- Joins four fingers and a thumb unit to a robotic hand's wrist. 300 a year, dry indoors.
- Datum: wrist face centre; x thumbward, y backward, z fingertips (mm). Pairs are (x, z).
- Wrist: flat at y −8.3, z 7.5–22.4; M3 sunk screws (±7.4, 11.4), (±8.3, 19.4); 2 mm dowel (−8, 15.4).
- Finger pivots: (−25.5, 96), (−8.5, 98), (8.5, 98.5), (25.5, 97.5), splayed −3, −1, 1, 3°. Feet 17 below. Each: M2 at x ±2.3, y −10.6; dowel x −2.6, y −4; the 0.6 mm lead of its angle board comes down at x 3, y −3.
- Thumb unit, y −8.3: M2 (1.5, 42.1), (9.1, 42.1), (15.2, 18); dowel (15.2, 43.3). Lugs fill x > 12.3, z 20.9–40.7. Its motor and cap lie behind y −8, x −24.2 to 12.3, z 23–38.6; its upper ear reaches z 45.3.
- M2, front: (±16.5, 76.5), (24, 55), (−20.6, 38). Back, y −1.3: (±16, 69), (±15.4, 50.8).
- M1.6: fan x −26.5, y −5.5, z 28.3/40.3; sensor, y −13.5, (±2.6, 23).
- Bearing caps behind y −0.3.
- Load: 98 N backward at z 156.

The part must carry 98 N at z 156 down to a small wrist flat, past a thumb unit that takes one side. It is milled from solid 7075, which needs no tooling and holds the dowel holes.

- **Spine.** The plate is 5.2 mm thick. In front it thickens to 7.6 mm from x −17 to 12, up to z 58. The sensor's pocket thins it again near z 23. Counting 29 mm at only 5.2 mm there, 98 × 133 / (29 × 5.2² / 6) gives about 100 MPa, far below this alloy's yield.
- **Bar.** Four stepped, splayed seats lie on a bar 6 mm high and 12.2 mm deep. It takes 4.3 mm of M2 thread and stops 1 mm short of the bearing caps.
- **Ribs.** Three ribs, 5 mm wide, tie the bar to the plate. Between them the web is cut to 2 mm to save mass. The inside corners where the ribs meet the bar and the step at the web's foot, and those at the ends of the fan's rib, are rounded to 1.5 mm, since a 3 mm cutter can't leave them sharp.
- **Thumb side.** The edge steps in to x 12, 0.3 mm clear of the lugs.
- An open notch crosses the bar's back under each finger, 3 mm off its middle, for the angle board's lead.

CAD program (CadQuery, mm):

```python
"""Palm frame."""

from math import sin, tan
import cadquery as cq

PRESS = 0.02                    # a pressed sleeve or pin is so much larger than its hole
SIDE_PLAY = 0.1                 # between the thumb's bracket and each lug
CORNER = 1.5                    # inside corners that the 3 mm cutter leaves
PITCHES = {1.6: 0.35, 2: 0.4, 2.5: 0.45, 3: 0.5, 4: 0.35, 8: 1}
CLEARANCE = {1.6: 1.8, 2: 2.2, 3: 3.2, 8: 8.2}
SUNK_HEAD = 2.24                # ISO 10642 head over its thread
THRUST_BEARING = (4, 9, 4)
SHIM = (4, 8, 0.3)
LONG_SEAT = 13.8                # from a pivot to the shoulder of its drive's worm, in a finger
CAP_POCKET = 1.1
LONG_CAP = LONG_SEAT + SHIM[2] + THRUST_BEARING[2] - CAP_POCKET


class Finger:
    def __init__(self, x, z, splay):
        self.x, self.z, self.splay = x, z, splay


FINGER_PITCH, KNUCKLE_Y = 17, -2.5
PIN = 2
KNUCKLE_BASE = -LONG_CAP
KNUCKLE_SCREWS, KNUCKLE_DOWEL = [(2.3, -8.1), (-2.3, -8.1)], (-2.6, -1.5)
FINGERS = {"little": Finger(-1.5 * FINGER_PITCH, 96, -3),
           "ring": Finger(-0.5 * FINGER_PITCH, 98, -1),
           "middle": Finger(0.5 * FINGER_PITCH, 98.5, 1),
           "index": Finger(1.5 * FINGER_PITCH, 97.5, 3)}
SWIVEL = (22.5, -12, 30.8)
BRACKET_H = 14.2
HINGE_T = 2.7
HINGE_GAP = BRACKET_H / 2 + SIDE_PLAY
HINGE_TOP = HINGE_GAP + HINGE_T
MOUNT_SCREWS = [(-21, 11.3), (-13.4, 11.3), (-7.3, -12.8)]
MOUNT_DOWEL = (-7.3, 12.5)
MOUNT_X, MOUNT_Z = (-23.5, -4.5), (-15.3, 14.5)                 # the reach of the two ears that take them
EYE_Z = 17.6
SHELL_SCREWS = [(-16.5, 76.5), (16.5, 76.5), (24, 55), (-20.6, 38)]
FLANGE_H = 7.5
UPSTAND_STEP = 12
UPSTAND_TOP = 22.4
FRAME_FRONT, FRAME_BACK, BAR_BACK, BAR_T = -13.5, -8.3, -1.3, 6
FRAME_FOOT, FRAME_EDGE, FRAME_HALF, BAR_HALF, NOTCH_BAR = 10.5, 12, 28.5, 30.6, 47.5
HINGE_WAY, LEAD_NOTCH = 0.7, (3, 2.6, -4.5)     # beside the swivel's lugs; for an angle board's lead: aside, wide, floor
SPINE_FRONT, SPINE_LEFT, SPINE_Z = -15.9, -17, (15.5, 58)
SPINE = [(-FRAME_EDGE, SPINE_Z[0]), (FRAME_EDGE, SPINE_Z[0]), (FRAME_EDGE, SPINE_Z[1], 4), (SPINE_LEFT, SPINE_Z[1], 4), (SPINE_LEFT, UPSTAND_TOP, 4)]
RIBS, RIB_W, RIB_FOOT, WEB_BACK, WEB_FOOT = (-15.7, 0, 15.7), 5, 46, -11.5, 58.5
FLANGE_SCREWS = [(x, y, z) for half, y, z in ((7.4, FRAME_FRONT, 11.4), (8.3, SPINE_FRONT, 19.4)) for x in (-half, half)]
FLANGE_DOWEL = (-8, 15.4)
FAN_S = 15
FAN_HOLES = 12
FAN_AT = (-26.5, 0.5, 34.3)
FAN_RIB = (2.1, -10, -4)
IR_SCREWS, IR_BOARD, IR_Z = [(-2.6, 23), (2.6, 23)], (9, 11, 0.8), EYE_Z + 2.5
STANDOFFS = [(-16, 69), (16, 69), (-15.4, 50.8), (15.4, 50.8)]


def front(y=0):
    """The plane seen from the palm: sketches are (x, z) and grow toward -y."""
    return cq.Workplane("XZ", origin=(0, y, 0))


def Outline(y, *corners):
    """A closed line on front(y) through corners (u, v), or (u, v, radius) where one is round."""
    points, turns = [cq.Vector(*c[:2]) for c in corners], []
    for k, (point, corner) in enumerate(zip(points, corners)):
        radius = corner[2] if len(corner) > 2 else 0
        if not radius:
            turns.append((point,))
            continue
        before, after = (points[k - 1] - point).normalized(), (points[(k + 1) % len(points)] - point).normalized()
        half = before.getAngle(after) / 2
        reach = radius / tan(half)
        turns.append((point + before * reach, point + (before + after).normalized() * (radius / sin(half) - radius), point + after * reach))
    pen = turns[0][0]
    line = front(y).moveTo(pen.x, pen.y)
    for turn in turns:
        if (turn[0] - pen).Length > 1e-6:
            line = line.lineTo(turn[0].x, turn[0].y)
        if len(turn) > 1:
            line = line.threePointArc((turn[1].x, turn[1].y), (turn[2].x, turn[2].y))
        pen = turn[-1]
    return line.close()


def Span(y, u0, u1, v0, v1, r=0):
    """A rectangle by its limits, with corners of radius r."""
    return Outline(y, (u0, v0, r), (u1, v0, r), (u1, v1, r), (u0, v1, r))


class Bore:
    """A hole from the point at along way. kind: drill, ream, tap or sink."""

    def __init__(self, kind, d, at, way, depth, through=False):
        self.kind, self.d, self.at, self.way, self.depth, self.through = kind, d, at, way, depth, through

    @property
    def pilot(self):
        return {"tap": self.d - PITCHES.get(self.d, 0), "ream": self.d - 0.2}.get(self.kind, self.d)

    @property
    def drilled(self):
        """How deep the drill's full diameter goes."""
        return self.depth + {"tap": 2 * PITCHES.get(self.d, 0), "ream": 0.6}.get(self.kind, 0)

    def solid(self):
        r, core = self.d / 2, self.pilot / 2
        if self.kind == "sink":
            wall = [(r, 0), (0, r)]
        elif self.through:
            wall = [(r, 0), (r, self.depth), (0, self.depth)]
        else:
            wall = [(r, 0), (r, self.depth), (core, self.depth), (core, self.drilled), (0, self.drilled + 0.36 * core)]
        body = cq.Workplane("XZ").polyline([(0, 0), *wall]).close().revolve(360, (0, 0, 0), (0, 1, 0))
        return body.val().moved(cq.Plane(origin=self.at, normal=self.way).location)


DOWN = (0, 0, -1)
RIGHT = (1, 0, 0)
BACK = (0, 1, 0)
FORTH = (0, -1, 0)


def knuckle_place(finger):
    return cq.Location((finger.x, KNUCKLE_Y, finger.z), (0, 1, 0), finger.splay)


def on_knuckle(finger, *point):
    return (knuckle_place(finger) * cq.Location(point)).toTuple()[0]


def knuckle_way(finger, way):
    return (cq.Location((0, 0, 0), (0, 1, 0), finger.splay) * cq.Location(way)).toTuple()[0]


FRAME_T, FRAME_LEFT = FRAME_BACK - FRAME_FRONT, FAN_AT[0] + FAN_RIB[0]
on_frame = lambda at: (SWIVEL[0] + at[0], SWIVEL[2] + at[1])
FAN_SCREWS = [(FAN_AT[1] - FAN_HOLES / 2, FAN_AT[2] + way * FAN_HOLES / 2) for way in (1, -1)]
FRAME_BORES = [
    *[Bore(kind, d, at, BACK, FRAME_BACK - at[1], True) for kind, d in (("sink", 3 * SUNK_HEAD), ("drill", CLEARANCE[3])) for at in FLANGE_SCREWS],
    *[Bore("tap", d, (x, FRAME_FRONT, z), BACK, FRAME_T, True) for d, places in ((1.6, IR_SCREWS), (2, SHELL_SCREWS[2:])) for x, z in places],
    *[Bore("tap", 2, (x, FRAME_FRONT, z), BACK, 4.2) for x, z in SHELL_SCREWS[:2]],
    *[Bore("tap", 2, (x, BAR_BACK, z), FORTH, 3.8) for x, z in STANDOFFS],
    *[Bore("tap", 2, (x, FRAME_BACK, z), FORTH, FRAME_BACK - (SPINE_FRONT if x < FRAME_EDGE else FRAME_FRONT), True) for x, z in map(on_frame, MOUNT_SCREWS)],
    *[Bore("ream", d, (x, FRAME_BACK, z), FORTH, 3.2) for d, (x, z) in ((PIN, on_frame(MOUNT_DOWEL)), (PIN + 2 * PRESS, FLANGE_DOWEL))]]
FRAME_JIG_BORES = [
    *[Bore("tap", 1.6, (FAN_AT[0], y, z), RIGHT, FAN_RIB[0], True) for y, z in FAN_SCREWS],
    *[Bore(kind, d, on_knuckle(f, *at, KNUCKLE_BASE), knuckle_way(f, DOWN), depth) for f in FINGERS.values() for kind, d, at, depth in (
        *[("tap", 2, at, 4.3) for at in KNUCKLE_SCREWS], ("ream", PIN, KNUCKLE_DOWEL, 3.5))]]


def seat_line(drop=0):
    """(x, z) along the four stepped and splayed seats of the knuckles, or so far below them."""
    return [on_knuckle(f, x, 0, KNUCKLE_BASE - drop)[::2] for f in FINGERS.values() for x in (-6.6, 6.6)]


def make_palm_frame():
    # the spine of the hand, from the wrist to the bar that carries the knuckles: a plate, thickened in front below and ribbed behind above
    ear = SWIVEL[0] + MOUNT_X[1]
    low, high = (SWIVEL[2] + way * (HINGE_TOP + HINGE_WAY) for way in (-1, 1))
    frame = Outline(
        SPINE_FRONT,
        (-FRAME_FOOT, FLANGE_H + 0.1), (FRAME_FOOT, FLANGE_H + 0.1), (FRAME_EDGE, UPSTAND_STEP, 2), (ear, SWIVEL[2] + MOUNT_Z[0], 2), (ear, low, 1),
        (FRAME_EDGE, low, CORNER), (FRAME_EDGE, high, CORNER), (ear, high, 1), (ear, NOTCH_BAR, 2), (FRAME_HALF, NOTCH_BAR, 4), (BAR_HALF, 90), (-BAR_HALF, 90),
        (-FRAME_HALF, 50, 4), (FRAME_LEFT, 44, CORNER), (FRAME_LEFT, 25, 0.5), (-FRAME_EDGE, UPSTAND_STEP, 2),
    ).extrude(SPINE_FRONT - BAR_BACK)
    frame = frame.cut(Outline(0, *seat_line(), (40, 95), (-40, 95)).extrude(20, both=True))

    # the front is lowered round the spine, and under the infrared module
    frame = frame.cut(Span(FRAME_FRONT, -40, 40, 0, 95).extrude(5).cut(Outline(FRAME_FRONT, *SPINE).extrude(5)))
    frame = frame.cut(Span(FRAME_FRONT, -IR_BOARD[0] / 2 - 0.1, IR_BOARD[0] / 2 + 0.1, 0, IR_Z + IR_BOARD[1] / 2 + 0.6, CORNER).extrude(5))

    # the back is lowered round the bar and its three ribs, and further between the ribs, with round inside corners
    for floor, start in ((FRAME_BACK, 0), (WEB_BACK, WEB_FOOT)):
        pocket = Outline(floor, *seat_line(BAR_T), (40, 70), (40, start), (-40, start), (-40, 70)).extrude(-15)
        for x in RIBS:
            pocket = pocket.cut(Span(floor, x - RIB_W / 2, x + RIB_W / 2, RIB_FOOT, 90, 2).extrude(-15))
        inside = cq.selectors.BoxSelector((-FRAME_HALF, -20, WEB_FOOT - 1), (FRAME_HALF, 20, 90))
        frame = frame.cut(pocket.edges("|Y").edges(inside).fillet(CORNER))

    # the fan's rib, whose foot joins the plate's edge with a round inside corner at each end
    bottom, top = (FAN_AT[2] + way * FAN_S / 2 for way in (-1, 1))
    frame = frame.union(Outline(
        FAN_RIB[1],
        (FAN_AT[0], bottom), (FRAME_LEFT, bottom, CORNER), (FRAME_LEFT, bottom - CORNER), (FRAME_LEFT + CORNER, bottom - CORNER),
        (FRAME_LEFT + CORNER, top + CORNER), (FRAME_LEFT, top + CORNER), (FRAME_LEFT, top, CORNER), (FAN_AT[0], top),
    ).extrude(FAN_RIB[1] - FRAME_BACK))
    frame = frame.union(Span(FRAME_BACK, FAN_AT[0], FRAME_LEFT, bottom, top).extrude(FRAME_BACK - FAN_RIB[2]))

    # open notches for the leads of the angle boards
    aside, width, floor = LEAD_NOTCH
    notches = [on_knuckle(finger, aside, 0, KNUCKLE_BASE - BAR_T / 2)[::2] for finger in FINGERS.values()]
    frame = frame.cut(front(floor).pushPoints(notches).rect(width, 2 * BAR_T).extrude(floor - BAR_BACK))

    for bore in FRAME_BORES + FRAME_JIG_BORES:
        frame = frame.cut(cq.Workplane(obj=bore.solid()))
    return frame


result = make_palm_frame()
```
